Design the propeller that turns anticlockwise, seen from above, on two of a small quadcopter's four ducted motors: it lifts 0.33 N at 16,000 rpm and about 0.6 N at 21,900, where it takes 4.9 mN m. From the top of the motor's bell, which is 13.4 mm across, a 1.5 mm shaft stands 4.5 high; the bell has two M1.4 threads, 1.4 deep, at 4 mm either side of the axis, and four 2.6 mm vents on the same radius, 60° from the threads, whose warm air must get out. Staples on the duct's bore come in to radius 32, a guard begins 6 mm up, and the blades will now and then strike things. Yearly need: 400,000.

Tips that run at up to 70 m/s and hit furniture call for a tough plastic, so this is injection moulded nylon. At 61 mm across it clears the staples by 1.5 mm.

Three blades carry the lift, with a chord of up to 14.5 mm. Their angle falls from 36° at the root to 13° at the tip, which keeps the pitch near 44 mm from radius 18 outward. They thin from 1.2 to 0.8 mm.

The hub is a cup 15 mm across that reaches 1.4 mm down over the bell. Two M1.4 × 5 screws seat 3.6 mm up and so use the full 1.4 mm of thread. Two keys enter opposite vents and take the torque: 4.9 mN m at 4 mm is 1.2 N, or 0.6 N each. The motor's air leaves by three notches between the blades, with corners of 1 mm radius. Over the bell the hub's ring is 1.5 mm thick, and webs join it to the screw bosses.

The part in CadQuery (millimetres):

```python
"""Propeller CCW."""

import math
import cadquery as cq

DRAFT = 1.0
SIDES = (-1, 1)
CLEAR = 1.6
PROP_BOLT_R = 4
BELL_R = 6.7
SHAFT_D = 1.5
HUB_R, HUB_SKIRT, HUB_H, HUB_SCREW_Z = 7.5, 1.4, 5.4, 3.6  # heights over the bell's top
BELL_VENTS = (30, 150, 210, 330)
HUB_KEY = (0.8, 2.4, 0.8)
HUB_VENT_W, HUB_VENT_TOP, HUB_VENT_R = 5, 1.6, 1  # notches between the blades fling the motor's cooling air out
HUB_WALL, HUB_WEB = 1.5, 2.4  # over the bell, the hub's ring carries the blades' pull across these notches
BLADES, BLADE_EDGE = 3, 0.72
BLADE = [(5.5, 7.6, 36, 1.2, 0, 2), (12, 12, 27, 1.1, 0.4, 2), (18, 14.5, 21, 1.0, 0.5, 1.8), (24, 13.5, 16.5, 0.9, 0, 1.5), (28.1, 9.8, 14, 0.85, -0.9, 1.3), (30.2, 4.4, 13, 0.8, -1.8, 1.1)]


def tan(degrees):
    return math.tan(math.radians(degrees))


def polar(r, degrees):
    return r * math.cos(math.radians(degrees)), r * math.sin(math.radians(degrees))


def turned(points):
    """A profile of radii and heights, revolved about z."""
    return cq.Workplane("XZ").polyline(points).close().revolve(360, (0, 0, 0), (0, 1, 0))


def blade_points(row, hand):
    """Trailing edge, middle and leading edge of a blade's camber line: y, z."""
    _, chord, angle, _, sweep_back, z = row
    dy, dz = polar(chord / 2, angle)
    camber = 0.04 * chord
    return [(hand * (sweep_back + t * dy), z + t * dz + camber * (1 - t * t)) for t in (-1, 0, 1)]


def blade_section(row, hand):
    thicknesses = (BLADE_EDGE, row[3], BLADE_EDGE)
    lower, upper = [
        [(y, z + s * t / 2) for (y, z), t in zip(blade_points(row, hand), thicknesses)]
        for s in SIDES
    ]
    return (
        cq.Workplane("YZ", origin=(row[0], 0, 0))
        .moveTo(*lower[0])
        .threePointArc(lower[1], lower[2])
        .lineTo(*upper[2])
        .threePointArc(upper[1], upper[0])
        .close()
        .val()
    )


def hub_vents():
    inner, outer = HUB_R - HUB_WALL - 0.7, HUB_R + 0.5
    bottom = -HUB_SKIRT - 0.1
    notch = (
        cq.Workplane("XY", origin=(0, 0, bottom))
        .moveTo((inner + outer) / 2, 0)
        .rect(outer - inner, HUB_VENT_W)
        .extrude(HUB_VENT_TOP - bottom, taper=2)
        .edges("|X")
        .edges(">Z")
        .fillet(HUB_VENT_R)
    )
    return [notch.rotate((0, 0, 0), (0, 0, 1), (k + 0.5) * 360 / BLADES) for k in range(BLADES)]


hand = 1

blade = cq.Workplane(obj=cq.Solid.makeLoft([blade_section(row, hand) for row in BLADE]))
bolts = [(0, s * PROP_BOLT_R) for s in SIDES]
top = HUB_H - 0.5

body = turned([(0, -HUB_SKIRT), (HUB_R, -HUB_SKIRT), (HUB_R - 0.07, HUB_H - 0.3), (HUB_R - 0.35, HUB_H), (0, HUB_H)])
for k in range(BLADES):
    body = body.union(blade.rotate((0, 0, 0), (0, 0, 1), k * 360 / BLADES))

# The hub is a cup over the bell, with bosses for the shaft and two screws
body = body.cut(turned([(0, -2), (BELL_R + 0.15, -2), (BELL_R + 0.1, 0), (HUB_R - HUB_WALL, 0), (HUB_R - HUB_WALL - 0.1, HUB_H - 0.9), (0, HUB_H - 0.9)]))

# Webs join the screws' bosses to the ring
web_end = BELL_R - 0.2
spread = 2 * top * tan(DRAFT)
webs = (
    cq.Workplane("XY", origin=(0, 0, top))
    .pushPoints([(0, s * (PROP_BOLT_R + web_end) / 2) for s in SIDES])
    .rect(HUB_WEB + spread, web_end - PROP_BOLT_R + spread)
    .extrude(-top, taper=DRAFT)
)
body = body.union(webs)
for vent in hub_vents():
    body = body.cut(vent)
body = body.union(turned([(0, 0), (1.6 - top * tan(DRAFT), 0), (1.6, top), (0, top)]))

thick, wide, deep = HUB_KEY
key_r = 0.3
key = (
    cq.Workplane("XY", origin=(PROP_BOLT_R, 0, top))
    .rect(thick - 2 * key_r, wide - 2 * key_r)
    .offset2D(key_r + (top + deep) * tan(0.5))
    .extrude(-(top + deep), taper=0.5)
)
for a in BELL_VENTS[::2]:
    body = body.union(key.rotate((0, 0, 0), (0, 0, 1), a))

boss = turned([(0, 0), (1.55, 0), (1.6, HUB_SCREW_Z - 1.2), (2.05, HUB_SCREW_Z - 0.7), (2.1, HUB_H - 0.5), (0, HUB_H - 0.5)])
for x, y in bolts:
    body = body.union(boss.translate((x, y, 0)))

body = body.cut(turned([(0, -0.1), (SHAFT_D / 2 + 0.3, -0.1), (SHAFT_D / 2 + 0.02, 0.3), (SHAFT_D / 2 + 0.02, HUB_H + 0.1), (0, HUB_H + 0.1)]))
body = body.cut(cq.Workplane("XY", origin=(0, 0, -0.1)).pushPoints(bolts).circle(CLEAR / 2).extrude(HUB_H + 0.1))

head_top = HUB_H + 0.1
head = turned([(0, HUB_SCREW_Z), (2.7 / 2, HUB_SCREW_Z), (2.7 / 2 + (head_top - HUB_SCREW_Z) * tan(DRAFT), head_top), (0, head_top)])
for x, y in bolts:
    body = body.cut(head.translate((x, y, 0)))

result = body
```
